The upper run of a rubber track rests on a roller made of two 110 mm discs, and a pair of these parts holds the roller's 20 mm axle. The axle's centre is 46 mm above a flat steel base plate, and measured from the track's middle plane each part stands between a 28 mm spacer tube that ends at 27 mm and a disc that starts at 38 mm, with a 26 mm spacer bearing on its outer face; the track's guide teeth pass over it 29 mm from the axle's centre. Allow 300 N down and 300 N sideways at the axle for each pair, in mud and wet; 240 a year are needed.

This is an upright between the base and the axle, with little room above. A laser-cut plate of S235, welded to the base, is enough.

I make it 8 mm thick, which puts its outer face at 35 mm and leaves 3 mm to the disc. The head is a 19 mm radius round the axle. That gives 9 mm of steel around the bore, a full seat for both spacers, and 10 mm of air under the guide teeth. From there the sides widen to a 54 mm foot for the weld. Sideways, each plate takes 150 N at 46 mm, or 6.9 Nm, which is 12 MPa at the foot.

Welding pulls the plates out of line, so the 20 mm hole is reamed together with its twin's afterwards. A 0.8 mm lead-in at both mouths helps the axle in.

The model, in CadQuery:

```python
"""Carrier cheek. The origin is the axle's centre on one face of the plate; +x points down to the base, and z runs through the thickness."""

import math
import cadquery as cq

CARRIER_AT = (164, 258)
PLATE_T = 8
ARM_R = 19
AXLE_D = 20
LEAD_IN = 0.8  # chamfer at each mouth of the axle's bore
BEAM_TOP = 206
STAND_T = 6


def polar(radius, degrees):
    return (radius * math.cos(math.radians(degrees)), radius * math.sin(math.radians(degrees)))


foot = CARRIER_AT[1] - BEAM_TOP - STAND_T
half = 27
turn = math.degrees(math.atan2(half, foot) + math.acos(ARM_R / math.hypot(foot, half)))

plate = (
    cq.Workplane("XY")
    .moveTo(*polar(ARM_R, -turn))
    .lineTo(foot, -half)
    .lineTo(foot, half)
    .lineTo(*polar(ARM_R, turn))
    .threePointArc((-ARM_R, 0), polar(ARM_R, -turn))
    .close()
    .extrude(PLATE_T)
    .faces(">Z")
    .workplane(origin=(0, 0, 0))
    .hole(AXLE_D)
    .edges("%CIRCLE")
    .edges(cq.selectors.RadiusNthSelector(0))
    .chamfer(LEAD_IN)
)

result = plate
```
